- A hoist's push trolley runs on four flanged wheels; this part carries one of them on the trolley's side plate. It doesn't turn.
- Datum: the plate's inner face, measured toward the wheel.
- Plate: structural steel, 10 mm thick, with a reamed 25 mm hole.
- Wheel bearings: two, each 25 × 52 × 15 mm, side by side from 5.5 to 35.5 mm. Their inner rings are 33.6 mm across and must not creep off.
- Wheel hub: turns 2 mm from the plate, with a 45 mm opening round the axle.
- Load: 7.7 kN radial at the rated lift and 9.6 kN in the 125% test, acting up to 28 mm from the plate when the beam's flange is uneven.
- Dusty workshops with splashes; walking pace.
- 12,000 a year.

The wheel overhangs the plate, so bending where the axle enters it decides the material. An undercut leaves 24.4 mm there. In the test lift, with the load at its farthest, that gives 9,600 N × 28 mm / 1,430 mm³ = 188 MPa. S355 carries this even with the weld ignored, and it welds readily to the plate.

The axle is turned from bar. Its 25.03 mm stub is pressed into the 25 mm hole and ends flush with the plate's outside. A collar 36 mm across and 5 mm long gives a 5 mm fillet weld something to run round, and the weld still clears the hub's opening.

Beyond the collar the shoulder narrows to 32 mm, so it touches only the bearing's inner ring. The seat is long enough for both bearings, and a circlip groove behind the second one keeps them on. Undercuts at both shoulders let ring and plate seat flat.

The part in OpenSCAD (millimetres):

```openscad
// Wheel axle. Z = 0 is the plate's inner face; the wheel sits toward -Z, the plate toward +Z.

$fn = 96;

PLATE_T = 10;
WHEEL_FACE = -39.5;
WHEEL_SEAT = -5.5;
WHEEL_ROWS = 2;
AXLE_STUB = 25;
AXLE_PRESS = 0.03;
AXLE_COLLAR = 36;
AXLE_WELD = 5;  // the collar, and the leg of the fillet weld round it
SEAT_PRESS = 0.012;

WHEEL_BEARINGS = [for (k = [0 : WHEEL_ROWS - 1]) WHEEL_SEAT - 15 * (k + 1)];
AXLE_GROOVE = [23.9, WHEEL_BEARINGS[WHEEL_ROWS - 1] - 1.3, 1.3];

seat_r = (25 + SEAT_PRESS) / 2;
stub_r = (AXLE_STUB + AXLE_PRESS) / 2;

function reversed(points) = [for (i = [len(points) - 1 : -1 : 0]) points[i]];

// The corners of a DIN 509 E undercut, for a ground seat on that side of its shoulder,
// from the shoulder to the seat.
function relief(d, shoulder, side, r = 0.6, steps = 24) = concat(
    [for (i = [0 : steps])
        let (a = 90 * i / steps)
        [d / 2 - 0.3 + r * (1 - sin(a)), shoulder + side * r * (1 - cos(a))]],
    [[d / 2 - 0.3, shoulder + 1.4 * side],
     [d / 2, shoulder + 2.5 * side]]
);

// A circlip or seal groove with its floor at the diameter d.
module groove(d, start, width) {
    rotate_extrude()
        translate([d / 2, start])
            square([3, width]);
}

// shaft seat 6205; the stub is pressed into the plate, and the collar is welded to its inner face
WHEEL_AXLE = concat(
    [[0, WHEEL_FACE],
     [seat_r - 1, WHEEL_FACE],
     [seat_r, WHEEL_FACE + 1]],
    reversed(relief(2 * seat_r, WHEEL_SEAT, -1)),
    [[16, WHEEL_SEAT],
     [AXLE_COLLAR / 2, -AXLE_WELD],
     [AXLE_COLLAR / 2, -0.5],
     [AXLE_COLLAR / 2 - 0.5, 0]],
    relief(2 * stub_r, 0, 1),
    [[stub_r, PLATE_T - 0.8],
     [stub_r - 0.8, PLATE_T],
     [0, PLATE_T]]
);

difference() {
    rotate_extrude()
        polygon(WHEEL_AXLE);
    groove(AXLE_GROOVE[0], AXLE_GROOVE[1], AXLE_GROOVE[2]);
}
```
